- Carries a servo motor's rotor, drives the customer's pulley and turns the encoder, up to 5000 rpm.
- Datum: the motor's mounting face, rearward positive.
- Output: 16 j6, from -40 to 0; 5 mm key, 25 long; M5 thread.
- Lip seal for a 20 mm shaft, lip at 2.5.
- Front bearing: bore 20, from 9.5 to 24.5, fitted from the output end and held both ways.
- Two rotor cores: bore 18.02, together from 32.3 to 92.5, on a 4 x 4 x 40 key, fitted from the rear with retaining adhesive.
- Rear bearing: bore 12, from 101.5 to 111.5, pushed forward with 175 N.
- Encoder hub: bore 8 with a flat, from 118.5 to 141, then an M6 nut. The flat must keep its angle to the magnets.
- Loads: 390 N across at -20, 130 N thrust, 7.91 N m.
- 5,000 a year.

At the 16 mm shoulder the belt's 390 N makes 7.8 N m: 19 MPa of bending, plus 10 MPa of shear at peak torque. C45 is ample. I turn it from bar, mill both keyways and the flat in one holding so that their angles agree, and grind the seats between centres.

Everything steps down from a 27 mm collar between 24.5 and 32.3. The front bearing stops on it from one side, the cores from the other. A groove for a retaining ring, just in front of the bearing, holds it the other way.

The seal runs on 19.9 mm, +0/-0.03, which the bearing clears by 0.09, so it passes that track untouched. More clearance would cost the seal its fit: a 20 mm lip wants h11, at least 19.87, and a 19.8 track would be 0.07 under. At 5000 rpm the lip rubs at 5.2 m/s, where seal makers ask for 55 HRC, and C45 from the bar has well under 30. So I have the track induction-hardened to 55 HRC from 1 to 5, round the lip, and then plunge-ground, which leaves no spiral to pump past the lip. Behind the cores the shaft drops to 16.5, then 12.01 for the rear bearing, whose shoulder takes the spring force, and 7.98 for the encoder.

The output keyway is open at the tip and runs out in the cutter's curve.

The part in build123d (millimetres):

```python
"""Shaft."""

from functools import cache
from math import radians, tan
from build123d import *

FLANGE_T = 9.9
FRONT_BEARING, FRONT_BEARING_AT = (20, 52, 15), 9.5  # 6304: bore, outside, width; over 20,000 h at 390 N across, 130 N along and the preload
CLAMP_AT = FRONT_BEARING_AT + FRONT_BEARING[2]
BODY_L = 98
PITCH = {3: 0.5, 3.5: 0.6, 4: 0.7, 5: 0.8, 6: 1}
TAP_DRILL = {3: 2.5, 3.5: 2.9, 4: 3.3, 5: 4.2}
REAR_AT = FLANGE_T + BODY_L
REAR_BEARING_AT = -6.4
SHEET = 0.35
CORE_PLATE = 0.0025
LAYERS = 143
STACK_AT = 37
SHEET_PITCH = SHEET + 2 * CORE_PLATE
STACK = SHEET_PITCH * LAYERS  # pressed to this height within half a sheet
SHAFT_D = 16
SHAFT_L = 40
SHAFT_TAP = 5
SHAFT_TAP_L = 12.5
KEY_L = 25
KEYWAY_W = 4.97
KEYWAY_DEPTH = 3
KEY_CUTTER_D = 25
TRACK_D = 19.9  # the seal's track, +0/-0.03: h11 for the lip, yet the bearing passes it untouched; induction-hardened to 55 HRC from 1 to 5, then plunge-ground
FRONT_SEAT_D, COLLAR_D, CORE_SEAT_D, NECK_D, REAR_JOURNAL_D = 20.01, 27, 17.98, 16.5, 12.01
SHAFT_GROOVE_D = 19
SHAFT_GROOVE_W = 1.3
CORE_KEY_W = 4
CORE_KEY_L = 40
CORE_KEYWAY_DEPTH = 2.5
STUB_D, STUB_AT, STUB_END, NUT_THREAD, SHAFT_END = 7.98, 118.5, 138.5, 6, 148.5
STUB_FLAT, STUB_FLAT_L = 3.3, 10  # it clocks the encoder's disc to key and magnets
RELIEF_D, RELIEF_W, CENTRES = 4.6, 2, (6.7, 2.5)  # behind the nut's thread; 60 degree centres for grinding
CORE_L = 25.6
CORE_HUB_L = 4.5
CORE_MID = STACK_AT + STACK / 2


def lean(height, angle):
    return height * tan(radians(angle))


def outline(corners, plane=Plane.XY):
    """A closed sketch through corners (u, v) or (u, v, radius)."""
    with BuildSketch() as sketch:
        with BuildLine():
            Polyline(*[c[:2] for c in corners], close=True)
        make_face()
        for u, v, radius in (c for c in corners if len(c) == 3):
            fillet(sketch.vertices().sort_by_distance((u, v, 0))[0], radius)
    face = sketch.face()
    return plane * (face if face.normal_at().Z > 0 else -face)


def half_section(*corners):
    """Corners (r, z) or (r, z, radius), to be revolved about z."""
    return outline(corners, Plane.XZ)


def drilled_depth(d, depth):
    """How far the tap drill's point goes for a thread of that depth."""
    return depth + 1.5 * PITCH[d] + 0.2 + lean(TAP_DRILL[d] / 2, 20)


@cache
def tapped(d, depth):
    """A tapped hole that runs to -z, with the tap drill's end beyond it."""
    core, point = TAP_DRILL[d] / 2, drilled_depth(d, depth)
    with BuildPart() as hole:
        revolve(half_section((0, 0), (d / 2, 0), (d / 2, -depth), (core, -depth), (core, lean(core, 20) - point), (0, -point)), Axis.Z)
    return hole.part


def shaft_steps():
    """(diameter, where it ends, chamfer at its free end), from the output end to the encoder's nut."""
    rear_bearing = REAR_AT + REAR_BEARING_AT
    return [(SHAFT_D, 0, 0.8), (TRACK_D, FRONT_BEARING_AT, 0.5), (FRONT_SEAT_D, CLAMP_AT, 0.1), (COLLAR_D, CORE_MID - CORE_L - CORE_HUB_L, 0.3),
            (CORE_SEAT_D, CORE_MID + CORE_L + CORE_HUB_L + 1, 0.3), (NECK_D, rear_bearing, 0.3), (REAR_JOURNAL_D, STUB_AT, 0.4),
            (STUB_D, STUB_END, 0.4), (NUT_THREAD, SHAFT_END, 0.7)]


def shaft_contour():
    """Corners (r, z) of the shaft from end to end; each step is chamfered on the side from which parts slide on."""
    corners, start, rising = [], -SHAFT_L, True
    for d, end, edge in shaft_steps():
        corners += [(d / 2 - edge, start), (d / 2, start + edge)] if rising else [(d / 2, start)]
        rising = rising and d != COLLAR_D
        corners += [(d / 2, end)] if rising else [(d / 2, end - edge), (d / 2 - edge, end)]
        start = end
    return corners


floor, run_out = SHAFT_D / 2 - KEYWAY_DEPTH, KEY_L - SHAFT_L
with BuildPart() as shaft:
    revolve(half_section((0, -SHAFT_L), *shaft_contour(), (0, SHAFT_END)), Axis.Z)
    for d, start, end in ((SHAFT_GROOVE_D, FRONT_BEARING_AT - SHAFT_GROOVE_W, FRONT_BEARING_AT), (RELIEF_D, STUB_END, STUB_END + RELIEF_W)):
        revolve(half_section((d / 2, start), (d / 2 + 1, start), (d / 2 + 1, end), (d / 2, end)), Axis.Z, mode=Mode.SUBTRACT)
    with BuildSketch(Plane.XZ):  # keyway, open at the tip and running out in the cutter's curve
        with Locations((floor + KEY_CUTTER_D / 2, run_out)):
            Circle(KEY_CUTTER_D / 2)
            Rectangle(KEY_CUTTER_D, SHAFT_L, align=(Align.CENTER, Align.MAX))
    extrude(amount=KEYWAY_W / 2, both=True, mode=Mode.SUBTRACT)
    with BuildSketch(Plane.XZ.offset(CORE_KEYWAY_DEPTH - CORE_SEAT_D / 2)):  # the cores' keyway, a quarter turn round from the output's: one pole pair of the eight-pole rotor
        with Locations((0, CORE_MID)):
            SlotOverall(CORE_KEY_L + 0.2, CORE_KEY_W, rotation=90)
    extrude(amount=-CORE_KEY_W, mode=Mode.SUBTRACT)
    with Locations((0, STUB_FLAT, STUB_END - STUB_FLAT_L)):
        Box(STUB_D, STUB_D, STUB_FLAT_L, align=(Align.CENTER, Align.MIN, Align.MIN), mode=Mode.SUBTRACT)
    with Locations(Pos(Z=-SHAFT_L) * Rot(X=180)):
        add(tapped(SHAFT_TAP, SHAFT_TAP_L), mode=Mode.SUBTRACT)
    for z, d, inward in ((-SHAFT_L, CENTRES[0], 1), (SHAFT_END, CENTRES[1], -1)):
        revolve(half_section((0, z), (d / 2, z), (0, z + inward * lean(d / 2, 60))), Axis.Z, mode=Mode.SUBTRACT)

result = shaft.part
```
